Please design the front shell of a walking toy robot's body, yellow and armoured in look. Datum: midline, height above floor, depth ahead of the split with the back shell.

At the split it holds half of each of these:
- neck spigot, 12 across, vertical, turning ±30°, top of wall 196 high; under the 2.8 wall a 12 x 1.5 O-ring in a 1.15 gap, then a 2.4 flange with a stop tab to the left and right, flanks 7.8 off the axis and sloping 30°
- two arm rockers, axes through (±68, 181), dipping 20° outward, with 10 mm journals 7.8 and 21.5 inboard of that point
- arm roots, 31 across, on the same axes

The gearbox has two 5 mm pegs on the midline, 105 and 145 high, with shoulders 12 and 20 deep. A circuit board lies with its front face 24 deep, screwed at (±9, 179). A clear lens shows through two windows a side, 166 to 175 and 181 to 189 high. Leg struts leave at x = ±25.5, 99 high, rocking 8.6°.

A held arm puts 14 N on its rocker, 29 inboard. Expect drops. 100,000 a year.

Every bearing is cut by the split, so I make the split the parting. Each bearing becomes a half-round notch, and the shell draws straight off its core without slides. ABS, injection moulded, takes the drops and carries the armour relief. Walls are 1.6 mm.

Each rocker runs in two 1.4 mm ribs with 10.25 mm bores. The 14 N acts outside the inner rib and tries to tip the pair, so three webs tie the ribs into a box.

The gearbox pegs enter 5.2 mm sockets in 8 mm bosses, which locate it without screws. Two small posts with 1.6 mm pilots and a pin below them carry the board. Six 5.5 mm bosses take the screws from the back shell. Their ends stand 1 mm past the split and line the two shells up.

Ribs beside the neck's opening stop the head at 30°.

The part in FreeCAD (millimetres):

```python
"""Torso front. X runs across from the midline, Y up from the floor, Z forward from the split."""

import math
import FreeCAD as App
import Part
from FreeCAD import Vector

WALL = 1.6
DRAFT = 1.0
RIB = 1.4
RIB_DRAFT = 0.6
FAR = 60  # beyond the outside of any shell
HIP_Z = 99
SHOULDER_X, SHOULDER_Z, SHOULDER_DIP = 68, 181, 20
NECK_Z = 196
NECK_SWING = 30
CHEST = dict(rows=[(119, -34, 34, 24, 2.7), (130, -34.5, 34.5, 25.5, 2.7), (141, -36, 36, 29.5, 3), (152, -37.5, 37.5, 34.5, 3.6),
                   (165, -38.5, 38.5, 37.5, 4.4), (173, -38.5, 38.5, 37, 4.7), (195.6, -38, 38, 35, 4.8)], start=(3.6, 0.15, 0.2, 0.7), end=(17, 0.36, 0.85))
PELVIS = dict(rows=[(86, -23.5, 23.5, 19.5, 5), (104, -28, 28, 21, 5), (113, -30, 30, 21, 4), (124, -30, 30, 20, 2.8)], start=(5, 0.12, 0.12))
ARMOUR = dict(rows=[(-44, 4, 26, 15, 2.2), (-38, -1.5, 32, 18, 2.2), (-34, -8.5, 35, 20, 2.2), (-28, -15.5, 37, 21.5, 2.2), (-17, -22.5, 36, 23, 2.2),
                    (-7, -26.5, 34.5, 24, 2.1), (0, -29.5, 33.5, 24, 2.1)], end=(2.6, 0.03, 0.04))
HUMP_X, HUMP_Z, HUMP_R = 21, 177.5, 22
HUMP_OVAL = (20, 197, 6, 1.3)
UPPER_WINDOW = [(15.2, 181), (30.2, 181), (29.7, 189), (15.2, 189)]
LOWER_WINDOW = [(4.8, 166), (32.3, 166), (33.3, 175), (7.8, 175)]
WINDOW_FRAME = 1.9
RIB_PLATE = [(7, 163), (7, 142), (13, 142), (14.5, 147), (21.5, 147), (25.5, 142), (31, 142), (31.3, 149), (35, 149), (35.5, 163)]
BREASTBONE = [(6, 133.5), (8, 137), (8.3, 161.5), (2.3, 163.5), (5.5, 177.5), (9, 179), (9, 193.5)]
CHEST_PLATES = [[(4.2, 152), (4.8, 162)], [(0.4, 166.5), (3.6, 174.5)], [(5, 178), (5.5, 182.5)], [(7.5, 184.5), (7.5, 186.5)]]
CHEST_OVAL, CHEST_SEAM = (19, 155, 10, 3.6), [(27, 154.5), (37, 154.5), (37, 155.5), (27, 155.5)]
BELT, BELT_SLOT = (121.5, 130), [(15, 123.5), (30, 123.5), (30, 127.5), (15, 127.5)]
BUCKLE, BUCKLE_SLOTS = [(11, 121), (11.5, 130.5), (7, 133)], [[(8.5, 122.5), (8.5, 124.8)], [(8.5, 127), (9, 130)]]
APRON = [(9, 91.5), (8.5, 104), (12, 112), (13, 120)]
APRON_PLATES = [[(7, 110.5), (10, 118)], [(6.5, 106.8), (6.5, 108.6)], [(6.3, 103.1), (6.3, 104.9)], [(6, 99.4), (6, 101.2)], [(4.5, 93.5), (4.5, 97.3)]]
HIP_PLATE = [(13.5, 90.5), (19.5, 90.5), (24.5, 104), (27, 117), (22, 115.5), (16.5, 111.5), (13, 105)]
ROSETTE_AT, ROSETTE_D, ROSETTE_SPOKES = (18.8, 104), 9.6, 6
BADGE = [(15, 92), (17.5, 92), (17.5, 94), (20, 95.5), (17.5, 96), (17.5, 97.8), (15, 97.8)]
FLASH = [(56, 198), (59, 203), (60.5, 212), (40.5, 212), (40.5, 202), (47, 202.6), (52, 201)]
FLASH_RIM = [(41.5, 200.8), (47, 201.4), (51.5, 199.9), (56.2, 196.5), (56.2, 195.2), (51, 198.9), (47, 200.3), (41.5, 199.7)]
WING = [(61, 194.5), (69, 194), (75.5, 212), (63, 212), (61.5, 202)]
DISC_AT, DISC_D = (47, 185.6), 14
STUDS, STUD_D = [(61.6, 189.6), (57, 178), (51.7, 164)], 4.6  # flat-topped relief
COLLAR_D = 18
ROOT_D = 31
ROOT_IN = -4
BOSS_D = 5.5
PILOT_D = 2.1
REGISTER = 1
SMALL_BOSS_D = 4.4
SMALL_PILOT_D = 1.6
TORSO_SCREWS = [(x * way, z) for x, z in ((13.5, 90.2), (52, 160.5), (62, 200)) for way in (1, -1)]
SPIGOT_D = 12
SPIGOT_PLAY = 0.25
FLANGE_D = 16.5
RING_CORD = 1.5
RING_GAP = 1.15
SWIVEL_WALL = 2.8
NECK_FLANGE = 2.4
LEAD_IN = 0.4
NECK_WALL = SWIVEL_WALL
TAB_FLANK = 7.8
TAB_SLOPE = 30
CASE_SPIGOTS = [(12, 6), (20, 46)]
STRUT_X = 25.5
ROCKER_RIBS = (-21.5, -7.8)
JOURNAL_D = 10
ROCKER_WEBS = [(8.1, 0), (0, 7.4), (-8.1, 6.8)]  # they tie the two ribs into a box: (place across, clear height)
BOARD = [(-27, 153.5), (27, 153.5), (27, 183), (-27, 183)]
BOARD_SCREWS = [(-9, 179), (9, 179)]
BOARD_DEPTH = 24


def tan(angle):
    return math.tan(math.radians(angle))


def flipped(points):
    return [(-x, y) for x, y in reversed(points)]


def across(points):
    """A symmetric outline from its one side."""
    return [*points, *flipped(points)]


def pair(points):
    return [points, flipped(points)]


def rect(x0, x1, y0, y1):
    return [(x0, y0), (x1, y0), (x1, y1), (x0, y1)]


def outline(points, z, grow=0, r=0):
    """The wire of a counterclockwise outline at height z, grown all round, with corners of radius r."""
    points = [Vector(x, y, z) for x, y in points]
    bends = []
    for a, b, c in zip([points[-1], *points[:-1]], points, [*points[1:], points[0]]):
        n = Vector(b.y - a.y, a.x - b.x, 0)
        m = Vector(c.y - b.y, b.x - c.x, 0)
        n.normalize()
        m.normalize()
        middle = n + m
        hub = b + middle * ((grow - r) / (1 + n.dot(m)))
        middle.normalize()
        bends.append((hub + n * r, hub + middle * r, hub + m * r))
    if not r:
        return Part.makePolygon([bend[0] for bend in [*bends, bends[0]]])
    edges = []
    for bend, after in zip(bends, [*bends[1:], bends[0]]):
        edges += [Part.Arc(*bend).toShape(), Part.makeLine(bend[2], after[0])]
    return Part.Wire(edges)


def slab(points, z0, z1, draft=0, r=0, grow=0):
    """An outline, with corners of radius r and grown all round, that narrows by its draft from z0 to z1."""
    turn = sum(a[0] * b[1] - a[1] * b[0] for a, b in zip(points, [*points[1:], points[0]]))
    points = points if turn > 0 else points[::-1]
    first = outline(points, z0, grow, r)
    if not draft:
        return Part.Face(first).extrude(Vector(0, 0, z1 - z0))
    inset = abs(z1 - z0) * tan(draft)
    return Part.makeLoft([first, outline(points, z1, grow - inset, r - inset if r else 0)], True, True)


def rod(a, b, d, d_end=None):
    """A cylinder or cone from point a to point b."""
    way = Vector(*b) - Vector(*a)
    x_dir = Vector(0, 0, -1) if abs(way.z) < 1e-6 else Vector(0, -1, 0)
    if d_end is None or abs(d_end - d) < 1e-6:
        body = Part.makeCylinder(d / 2, way.Length)
    else:
        body = Part.makeCone(d / 2, d_end / 2, way.Length)
    body.Placement = App.Placement(Vector(*a), App.Rotation(x_dir, way.cross(x_dir), way, "ZXY"))
    return body


def post(at, z0, z1, d, draft=0):
    """A round post along Z, d across at z0, that widens by its draft toward z1."""
    return rod((*at, z0), (*at, z1), d, d + 2 * abs(z1 - z0) * tan(draft))


def tube(at, z0, z1, d, bore):
    """A boss with its free end at z0. Its bore has draft."""
    return post(at, z0, z1, d, RIB_DRAFT).cut(post(at, z0, z1, bore, -RIB_DRAFT))


def rib(x0, x1, y0, y1, z0, z1=FAR):
    """A rib of this outline at its free edge z0, thicker toward its root z1."""
    more = abs(z1 - z0) * tan(RIB_DRAFT)
    return slab(rect(x0 - more, x1 + more, y0 - more, y1 + more), z1, z0, RIB_DRAFT)


def oval(at, size, z0=-1, z1=FAR):
    edge = Part.Ellipse(Vector(*at, z0), *size).toShape()
    return Part.Face(Part.Wire([edge])).extrude(Vector(0, 0, z1 - z0))


def ball(at, r):
    return Part.makeSphere(r, Vector(*at))


def turned(*points):
    """A body of revolution about X. Each point is (x, radius)."""
    profile = Part.makePolygon([Vector(x, 0, -r) for x, r in [*points, points[0]]])
    return Part.Face(profile).revolve(Vector(0, 0, 0), Vector(1, 0, 0), 360)


ON_Z = App.Placement(Vector(0, 0, 0), App.Rotation(Vector(0, 1, 0), -90))  # lays a turned body's axis along Z
LENGTHWISE = App.Placement(Vector(0, 0, 0), App.Rotation(Vector(0, 0, 1), -90))  # lays a sculpted body along X


def placed(body, place):
    return body.transformed(place.toMatrix())


def union(first, *others):
    return first.fuse(list(others)).removeSplitter() if others else first


def relief(body, *outlines):
    """What lies of a body within some outlines."""
    return union(*[slab(o, -1, FAR) if isinstance(o, list) else o for o in outlines]).common(body)


def below():
    """All on the far side of the parting."""
    return slab(rect(-300, 300, -300, 300), -FAR, 0)


def spline(points, ways):
    """A smooth cubic curve that passes the points at even steps of its parameter, with the given derivatives at its ends."""
    last = len(points) - 1
    poles, ratios = [points[0] + ways[0] * (1 / 3)], [0]
    for k in range(1, last):
        before = 1 / 4 if k == 1 else 1 / 6
        after = 1 / 4 if k == last - 1 else 1 / 6
        pivot = 1 - before - after - before * ratios[-1]
        poles.append((points[k] - poles[-1] * before) * (1 / pivot))
        ratios.append(after / pivot)
    poles.append(points[-1] - ways[1] * (1 / 3))
    for k in range(last - 1, 0, -1):
        poles[k] = poles[k] - poles[k + 1] * ratios[k]
    curve = Part.BSplineCurve()
    curve.buildFromPolesMultsKnots([points[0], *poles, points[-1]], [4, *[1] * (last - 1), 4], [float(k) for k in range(last + 1)], False, 3)
    return curve.toShape()


def section(s, a0, a1, top, full, base, slope, tilt):
    """One arch of a sculpted body. It leans in by slope and along the body by tilt: the draft."""
    mid, half, high, spans = (a0 + a1) / 2, (a1 - a0) / 2, top - base, 16
    lean = min(slope * high, 0.6 * half)
    turns = [k * math.pi / 400 for k in range(401)]
    rise = [math.sin(t) ** (2 / full) if 0 < k < 400 else 0 for k, t in enumerate(turns)]
    fine = [(mid + (half - lean * r) * math.copysign(abs(math.cos(t)) ** (2 / full), math.cos(t)), base + high * r) for t, r in zip(turns, rise)]
    run = [0]
    for a, b in zip(fine, fine[1:]):
        run.append(run[-1] + math.dist(a, b))
    flat, i = [fine[0]], 0
    for k in range(1, spans):
        at = run[-1] * k / spans
        while run[i + 1] <= at:
            i += 1
        flat.append([p + (q - p) * (at - run[i]) / (run[i + 1] - run[i]) for p, q in zip(fine[i], fine[i + 1])])
    flat.append(fine[-1])
    points = [Vector(a, s + tilt * z, z) for a, z in flat]
    ways = [Vector(-lean, way * high * tilt, way * high) for way in (1, -1)]
    ways = [way * (run[-1] / spans / way.Length) for way in ways]
    return Part.Wire([spline(points, ways), Part.makeLine(points[-1], points[0])])


def closing(row, depth, wide, high, least=0.0):
    """Rows that round an end off; from a least fraction on, the rounding leaves an edge."""
    s, a0, a1, top, full = row
    mid, half = (a0 + a1) / 2, (a1 - a0) / 2
    return [(s + depth * (1 - math.sqrt(1 - f * f) / math.sqrt(1 - least * least)), mid - half * f ** wide, mid + half * f ** wide, top * f ** high, full)
            for f in (0.14, 0.2, 0.3, 0.4, 0.5, 0.6, 0.7, 0.8, 0.87, 0.93, 0.97, 0.99, 1) if f >= least]


def even(rows):
    """Rows at even steps, on curves that pass through the given ones and never overshoot them."""
    steps = [math.hypot(b[0] - a[0], max(abs(v - u) for u, v in zip(a[1:4], b[1:4]))) for a, b in zip(rows, rows[1:])]
    rates = [[(v - u) / h for u, v in zip(a, b)] for a, b, h in zip(rows, rows[1:], steps)]
    slopes = [rates[0], *([2 * p * q / (p + q) if p * q > 0 else 0 for p, q in zip(a, b)] for a, b in zip(rates, rates[1:])), rates[-1]]
    out, count = [], min(max(round(sum(steps) / 2.5), 24), 40)
    for i in range(count):
        s, k = i * sum(steps) / (count - 1), 0
        while k < len(steps) - 1 and s > steps[k]:
            s, k = s - steps[k], k + 1
        t, h = s / steps[k], steps[k]
        out.append([(1 + 2 * t) * (1 - t) ** 2 * a + t * (1 - t) ** 2 * h * p + t * t * (3 - 2 * t) * b + t * t * (t - 1) * h * q
                    for a, b, p, q in zip(rows[k], rows[k + 1], slopes[k], slopes[k + 1])])
    return out


def sculpt(form, wall=0.0):
    """The front half of a sculpted body along Y, running a little past its parting. With a wall, the room in it; with a negative one, a raised skin."""
    rows = form["rows"]
    near = [(rows[max(k - 1, 0)], rows[min(k + 1, len(rows) - 1)]) for k in range(len(rows))]
    rows = [(r[0], *(r[i] + way * wall * math.hypot(1, (b[i] - a[i]) / (b[0] - a[0])) for i, way in ((1, 1), (2, -1), (3, -1))), r[4]) for r, (a, b) in zip(rows, near)]
    for way, how in ((1, form.get("start")), (-1, form.get("end"))):
        first, *rest = rows[::way]
        first = (first[0] + way * (wall if how else -abs(wall) / 2), *first[1:])
        rows = ((closing(first, way * max(how[0] - wall, 0.7), *how[1:]) if how else [first]) + rest)[::way]
    rows = even(rows)
    near = [(rows[max(k - 1, 0)], rows[min(k + 1, len(rows) - 1)]) for k in range(len(rows))]
    steep = [min(math.hypot(1, max(abs(b[1] - a[1]), abs(b[2] - a[2])) / (b[0] - a[0])), 2) for a, b in near]
    tilts = [tan(DRAFT) * (1 - 2 * (r[0] - rows[0][0]) / (rows[-1][0] - rows[0][0])) for r in rows]
    sections = [section(*r, -1.2 - 0.2 * wall, tan(DRAFT) * k, t) for r, k, t in zip(rows, steep, tilts)]
    return Part.makeLoft(sections, True, False, False, 8)


def crown_of(body, at):
    """The place on a body's outside over a point of the parting, with Z along its normal."""
    inside = body.common(Part.makeLine(Vector(*at, 0), Vector(*at, FAR)))
    point = max((v.Point for v in inside.Vertexes), key=lambda p: p.z)
    face = min(body.Faces, key=lambda f: f.distToShape(Part.Vertex(point))[0])
    normal = face.normalAt(*face.Surface.parameter(point))
    x_dir = Vector(-normal.z, 0, normal.x)
    return App.Placement(point, App.Rotation(x_dir, normal.cross(x_dir), normal, "ZXY"))


def both_sides(body):
    return [body, Part.Compound([body]).mirror(Vector(0, 0, 0), Vector(1, 0, 0))]


SHOULDER = App.Placement(Vector(SHOULDER_X, SHOULDER_Z, 0), App.Rotation(Vector(0, 0, 1), -SHOULDER_DIP))  # in the torso: X along the shoulder's axis


def nut_bosses(places, z=0):
    return [tube(at, z, FAR, BOSS_D, PILOT_D) for at in places]


def registers(places):
    """The ends of the screw bosses that enter the other half and locate it."""
    return [post(at, -REGISTER, 0, BOSS_D).cut(post(at, -2, 1, PILOT_D)) for at in places]


def lead_in(wall):
    """Chamfers on the bore and the parting edge of a swivel's wall, which ends at X = wall: they ride up on the O-ring as the shell is shut."""
    r, foot, over = (SPIGOT_D + SPIGOT_PLAY) / 2, wall - LEAD_IN, 0.3
    reach = SPIGOT_D / 2 + RING_CORD
    points = [(foot, -1), (foot, 0), (wall + over, 2.5 * (LEAD_IN + over)), (wall + over, -1), (foot, -1)]
    edge = Part.Face(Part.makePolygon([Vector(x, -reach, z) for x, z in points])).extrude(Vector(0, 2 * reach, 0))
    return union(edge, turned((foot - over, 0), (foot - over, r - over), (wall + over, r + LEAD_IN + over), (wall + over, 0)))


def stop(top, y0, y1, z0, turn):
    """A rib beside a spigot, up to X = top, whose face meets the tab's flank when the tab has turned so far from Y toward Z."""
    flank = App.Placement(Vector(0, 0, 0), App.Rotation(Vector(1, 0, 0), turn + 90 - TAB_SLOPE))
    return rib(-SWIVEL_WALL / 2, top, y0, y1, z0, 30).cut(placed(slab(rect(-9, 9, -FAR, TAB_FLANK), -FAR, FAR), flank))


def armour(wall=0.0):
    return placed(sculpt(ARMOUR, wall), SHOULDER * LENGTHWISE)


def torso_body(wall=0.0):
    body = sculpt(CHEST, wall).fuse(sculpt(PELVIS, wall))
    body = body.fuse(both_sides(armour(wall)))
    return body.fuse([ball((x, HUMP_Z, 0), HUMP_R - wall) for x in (HUMP_X, -HUMP_X)])


def rosette():
    """A wheel in relief, about Z."""
    wheel = placed(turned((-1, 0), (-1, ROSETTE_D / 2 + 0.9), (1.6, ROSETTE_D / 2 - 0.6), (1.6, 0)), ON_Z)
    floor = 1.6 - 0.4
    spoke = Part.makeBox(2.4, 0.9, 1, Vector(2.8 - 1.2, -0.45, floor))
    spokes = [spoke.rotated(Vector(0, 0, 0), Vector(0, 0, 1), k * 360 / ROSETTE_SPOKES) for k in range(ROSETTE_SPOKES)]
    groove = Part.makeCylinder(ROSETTE_D / 2 - 1.3, 1, Vector(0, 0, floor))
    return wheel.cut(groove.cut([Part.makeCylinder(2, 1, Vector(0, 0, floor)), *spokes]))


def torso_skin():
    skin = torso_body()
    skin = skin.fuse(rod((0, NECK_Z - 2, 0), (0, NECK_Z, 0), COLLAR_D + 1))
    belt = slab(rect(-FAR, FAR, *BELT), -1, FAR).cut([slab(o, -2, FAR) for o in pair(BELT_SLOT)])
    plates = [slab(o, -1, FAR).cut(slab(seam, -2, FAR)) for o, seam in zip(pair(RIB_PLATE), pair(CHEST_SEAM))]
    skin = skin.fuse(relief(sculpt(CHEST, -0.9), belt, *plates))
    skin = skin.fuse(both_sides(relief(armour(-0.9), FLASH, FLASH_RIM, WING, *[post(at, 0, FAR, STUD_D) for at in STUDS])))
    skin = skin.fuse(both_sides(relief(ball((HUMP_X, HUMP_Z, 0), HUMP_R + 0.5), oval(HUMP_OVAL[:2], HUMP_OVAL[2:], 1))))
    frames = [slab(o, 10, FAR, r=2, grow=WINDOW_FRAME) for w in (UPPER_WINDOW, LOWER_WINDOW) for o in pair(w)]
    skin = skin.fuse(relief(sculpt(CHEST, -1.1), *frames))
    buckle = slab(across(BUCKLE), 10, FAR).cut([slab(across(o), 0, FAR) for o in BUCKLE_SLOTS])
    x, z, *size = CHEST_OVAL
    skin = skin.fuse(relief(sculpt(CHEST, -1.6), across(BREASTBONE), buckle, oval((x, z), size), oval((-x, z), size)))
    skin = skin.fuse(relief(sculpt(CHEST, -2.3), *[across(o) for o in CHEST_PLATES]))
    skin = skin.fuse(relief(sculpt(PELVIS, -0.8), across(APRON), *[slab(o, 5, FAR, r=1.5) for o in pair(HIP_PLATE)]))
    skin = skin.fuse(relief(sculpt(PELVIS, -1.6), *[across(o) for o in APRON_PLATES], *pair(BADGE)))
    skin = skin.fuse(both_sides(placed(rosette(), crown_of(sculpt(PELVIS), ROSETTE_AT))))
    r = DISC_D / 2
    dish = turned((-2.6, 0), (-2.6, r + 2), (1.5, r), (1.5, r - 0.6), (0.4, 3.2), (1.5, 2.6), (1.8, 0))
    return skin.fuse(both_sides(placed(dish, crown_of(armour(), DISC_AT) * ON_Z)))


def windows():
    return [slab(o, 18, 45, DRAFT, 1, 0.25) for w in (UPPER_WINDOW, LOWER_WINDOW) for o in pair(w)]


def torso_notches():
    """Openings in the rim: neck, arms, and the slots for the struts."""
    arm = placed(rod((ROOT_IN, 0, 0), (3, 0, 0), ROOT_D + 1), SHOULDER)
    slot = slab(rect(STRUT_X - 5.5, 34, 91, 109), -3, 9.4, DRAFT)
    return [rod((0, NECK_Z - 5, 0), (0, NECK_Z + 2, 0), SPIGOT_D + SPIGOT_PLAY), *both_sides(arm), *both_sides(slot)]


def neck_lead_in():
    return placed(lead_in(NECK_WALL), App.Placement(Vector(0, NECK_Z, 0), App.Rotation()) * LENGTHWISE)


def torso_ribs():
    """What both halves carry inside: the neck's seat and stops, and the rockers' bearings."""
    seat = App.Placement(Vector(0, NECK_Z - NECK_WALL, 0), App.Rotation())
    neck = placed(stop(RING_GAP + NECK_FLANGE, 6.4, 8.8, 0, NECK_SWING), seat * LENGTHWISE)
    journal = rod((-30, 0, 0), (0, 0, 0), JOURNAL_D + SPIGOT_PLAY)
    reach = ROCKER_WEBS[0][0] + RIB / 2
    webs = [rib(*ROCKER_RIBS, y - RIB / 2, y + RIB / 2, z, 30) for y, z in ROCKER_WEBS]
    ribs = [rib(s - RIB / 2, s + RIB / 2, -reach - 0.4, reach + 0.4, 0, 30).cut(journal) for s in ROCKER_RIBS]
    bearings = placed(union(*ribs, *webs), SHOULDER)
    ties = [rib(x - 1.8, x + 1.8, 86.5, z - 2, 0, 30) for x, z in TORSO_SCREWS[:2]]
    return [rib(-FLANGE_D / 2, FLANGE_D / 2, NECK_Z - NECK_WALL, NECK_Z, 0, 30), *both_sides(neck), *both_sides(bearings), *ties]


room = torso_body(WALL)
room = room.cut(torso_ribs() + nut_bosses(TORSO_SCREWS))
room = room.cut([tube((0, HIP_Z + y), x + 0.05, FAR, 8, 5.2) for x, y in CASE_SPIGOTS])  # sockets for the gearbox
room = room.cut([tube(at, BOARD_DEPTH, FAR, SMALL_BOSS_D, SMALL_PILOT_D) for at in BOARD_SCREWS])
room = room.cut(post((0, BOARD[0][1] + 1.5), BOARD_DEPTH, FAR, 2.4, RIB_DRAFT))

part = torso_skin()
part = part.cut(room)
part = part.cut(below())
part = part.cut(torso_notches())
part = part.cut(neck_lead_in())
part = part.cut(windows())
part = part.fuse(registers(TORSO_SCREWS))

result = part.removeSplitter()
Part.show(result)
```
